Three identical pivots join the handles of a bolt cutter to its jaws and to each other. Design the bolt for them.

From the face under the bolt's head:
- A fork 17.2 mm thick: two 3.5 mm cheeks with a 10.2 mm slot between them.
- In the slot, a 10 mm thick eye that swings through up to about 100°.
- All holes are 7.0 mm, in line.
- Spot faces 11.5 mm across on both sides, for the head and for the washer.
- Behind: an M5 washer, 1 mm thick, and a self-locking M5 nut, 6.2 mm high in all.

The nut must be fully tight without pinching the fork. The eye pulls across the bolt with 12 kN at the hardest cut. The pivots are oiled, not sealed. At three per tool we use 90,000 a year.

Double shear is mild here; bending decides. Half the load, 6 kN, acts with an arm of 4.35 mm between the cheek and the eye's half, which makes 26 N m. On a 6.9 mm shank that is about 810 MPa, so the bolt is 42CrMo4 hardened to 46 HRC, where yield is near 1,300 MPa.

The plain shank is 17.5 mm long, 0.3 mm more than the fork. The washer and nut tighten against its shoulder and the joint stays free. No thread runs in a bearing face, and the shank has 0.1 mm of play in the holes.

A 1 mm neck lies under the washer, then 7.5 mm of M5 thread, enough for the whole nut. The 9 mm hexagon, 3 mm high, turns inside the 11.5 mm spot face.

At 90,000 a year the bolt is cold-headed and its thread rolled, with no turning. It is then blackened and oiled.

The model, in CadQuery:

```python
"""Link bolt."""

from math import cos, radians, tan
import cadquery as cq

PLAY = 0.1
LINK_HOLE = 7
SEAT_T = 17.2
LINK_BOLT_AF, LINK_BOLT_HEAD = 9, 3
LINK_THREAD, LINK_PITCH, LINK_THREAD_L = 5, 0.8, 7.5  # M5
LINK_SHANK_L = SEAT_T + 0.3  # the nut is tightened on the shoulder and leaves the fork free
LINK_NECK, LINK_NECK_L = LINK_THREAD - 0.65 * LINK_PITCH, 1  # left as headed; it centres the washer
TIP_CHAMFER = 0.6


def hexagon(flats, height):
    """A bolt head or nut on z = 0, its corners chamfered at 30 degrees."""
    rim, drop = 0.6 * flats, 0.12 * flats * tan(radians(30))
    envelope = (
        cq.Workplane("XZ")
        .polyline([(0, 0), (rim, 0), (rim, height - drop), (0.48 * flats, height), (0, height)])
        .close()
        .revolve(360, (0, 0), (0, 1))
    )
    return cq.Workplane("XY").polygon(6, flats / cos(radians(30))).extrude(height).intersect(envelope)


bolt = (
    hexagon(LINK_BOLT_AF, LINK_BOLT_HEAD)
    .faces("<Z").workplane(origin=(0, 0, 0))
    .circle((LINK_HOLE - PLAY) / 2).extrude(LINK_SHANK_L)
    .faces("<Z").workplane(origin=(0, 0, 0))
    .circle(LINK_NECK / 2).extrude(LINK_NECK_L)
    .faces("<Z").workplane(origin=(0, 0, 0))
    .circle(LINK_THREAD / 2).extrude(LINK_THREAD_L)
    .faces("<Z").edges().chamfer(TIP_CHAMFER)
)

result = bolt
```
